- Bearing of a small lever that opens and closes a wafer gripper, 2,000 times a day.
- Fixed pin: steel shoulder Ø3 × 4 mm, between a flat deck above and a Ø5 screw head below.
- Lever: 4 mm thick, bore Ø6.00, hub Ø9. Its upper face runs 0.6 mm below the deck.
- Swing: 15°. Radial load up to 12 N, from 10.4 N and 5.7 N at right angles.
- The lever's tip, 20 mm from the pin, may rise or fall by 0.2 mm at most.
- High vacuum, 15 to 80 °C. No lubricant, and no metal may rub on metal.
- 60 a year.

Running dry in vacuum points to polyimide, turned from rod. The load is small: 12 N on 3 × 3.95 mm is 1 MPa.

The outside is 6.05 mm, pressed into the 6.00 bore. That squeezes the bush, so I ream it to 3.10 and expect 3.05 once it is in, which leaves 0.05 mm of play on the shoulder. A 0.2 mm chamfer leads it into the lever.

A flange of Ø8 × 0.55 fills the gap under the deck and keeps the lever's steel off it. The whole length is 3.95 mm, so 0.05 mm of end play remains on the 4 mm shoulder. The bush can tilt only until the flange's edge meets the deck and its other end meets the screw head, 6.5 mm across. At the lever's tip that is 0.05 × 20 / 6.5 = 0.15 mm.

The part in CadQuery (millimetres):

```python
"""Pivot bush, drawn upside down: z = 0 is the flange's face towards the deck."""

import cadquery as cq

BUSH_TIGHT = 0.05
LEAD_IN = 0.2
BUSH_D, BUSH_L, BUSH_FLANGE_D, BUSH_FLANGE_T = 6, 3.95, 8, 0.55  # 0.05 of end play keeps the lever level
BUSH_BORE = 3.1  # pressing the bush in closes it to 3.05

flange = cq.Workplane("XY").circle(BUSH_FLANGE_D / 2).extrude(BUSH_FLANGE_T)
barrel = cq.Workplane("XY").circle((BUSH_D + BUSH_TIGHT) / 2).extrude(BUSH_L)

bush = (
    flange.union(barrel)
    .faces(">Z")
    .edges()
    .chamfer(LEAD_IN)
    .faces(">Z")
    .workplane(centerOption="CenterOfBoundBox")
    .hole(BUSH_BORE)
)

result = bush
```
